- Shaft of a gel spool in a stage light's colour changer; each changer has two.
- Datum: upper face of the drive shelf, z upward.
- Bronze bushes, 6.00 mm bore: z = -5 to 1.5 and z = 225.5 to 232.
- Spool between them, from z = 2.5 to 224.5. One is fixed to its spindle, the other turns on it.
- Below the shelf: a pinion from z = -19.5 to -5.5 and a belt pulley from z = -40.5 to -21.5. Both have 6 mm bores and set screws that need a flat 2.5 mm from the axis.
- It must not slide out either way; the pinion's hub stops it upward.
- From above the top bush, an electrician turns it by hand with a 3 mm hexagon key.
- Torque: 0.4 N m at most, up to 235 rpm.
- 100 a year, dry and warm.

Two bushes, a loose spool and slip-on wheels all want one smooth diameter, so this is a plain rod, 5.96 mm throughout and 273 mm long. That gives 0.04 mm of play in the bushes. Centreless grinding holds the size over the full length, and stainless 303 needs no coat that would spoil the fit.

The top end finishes level with its bush and has a 3 mm hexagon socket, 4 mm deep, broached over a drilled pilot.

A flat runs 35 mm up from the lower end. It serves both wheels' screws and stops 1 mm short of the lower bush, which therefore runs on a full round.

The pinion stops upward movement. Against dropping, a spring clip sits in a 0.75 mm groove just above the lower bush; the 1 mm below the spool is enough for it. The groove leaves 5 mm of steel, where 0.4 N m gives 16 × 400 / (π × 125) = 16 MPa.

The part in CadQuery (millimetres):

```python
"""Spindle. Its lower end is z = 0, 41 mm below the brief's datum; SPINDLE_Z and CLIP_GROOVE_Z count from a level 110 mm above that datum."""

import math
import cadquery as cq

LEAD = 0.5  # lead-in chamfer
SLIP = 0.04  # off a shaft where wheels slide on or it runs in a bush
SMALL_SHAFT = 6
SHAFT_FLAT = 0.5
SPINDLE_Z = (-151, 122)
CLIP_GROOVE_Z = -108.4
WIND_KEY = 3
WIND_DEPTH = 4

SPINDLE_L, SPINDLE_R, SPINDLE_FLAT_L = SPINDLE_Z[1] - SPINDLE_Z[0], (SMALL_SHAFT - SLIP) / 2, 35
SPINDLE_GROOVE = (CLIP_GROOVE_Z - SPINDLE_Z[0], 0.75, 5)  # DIN 6799: place, width, diameter
WIND_PILOT = (WIND_KEY + 0.1, WIND_DEPTH + 2)  # diameter and depth

groove_z, groove_width, groove_d = SPINDLE_GROOVE
groove = (
    cq.Workplane("XY", origin=(0, 0, groove_z))
    .circle(groove_d)
    .circle(groove_d / 2)
    .extrude(groove_width)
)

flat = (
    cq.Workplane("XY")
    .box(SMALL_SHAFT, SMALL_SHAFT, SPINDLE_FLAT_L, centered=(False, True, False))
    .translate((SMALL_SHAFT / 2 - SHAFT_FLAT, 0, 0))
)

wind_socket = (
    cq.Workplane("XY", origin=(0, 0, SPINDLE_L))
    .polygon(6, (WIND_KEY + 0.04) / math.cos(math.pi / 6))
    .extrude(-WIND_DEPTH)
)

result = (
    cq.Workplane("XY")
    .circle(SPINDLE_R)
    .extrude(SPINDLE_L)
    .faces("<Z or >Z")
    .edges()
    .chamfer(LEAD)
    .cut(groove)
    .cut(flat)
    .faces(">Z")
    .workplane(origin=(0, 0, SPINDLE_L))
    .hole(WIND_PILOT[0], WIND_PILOT[1])
    .cut(wind_socket)
)
```
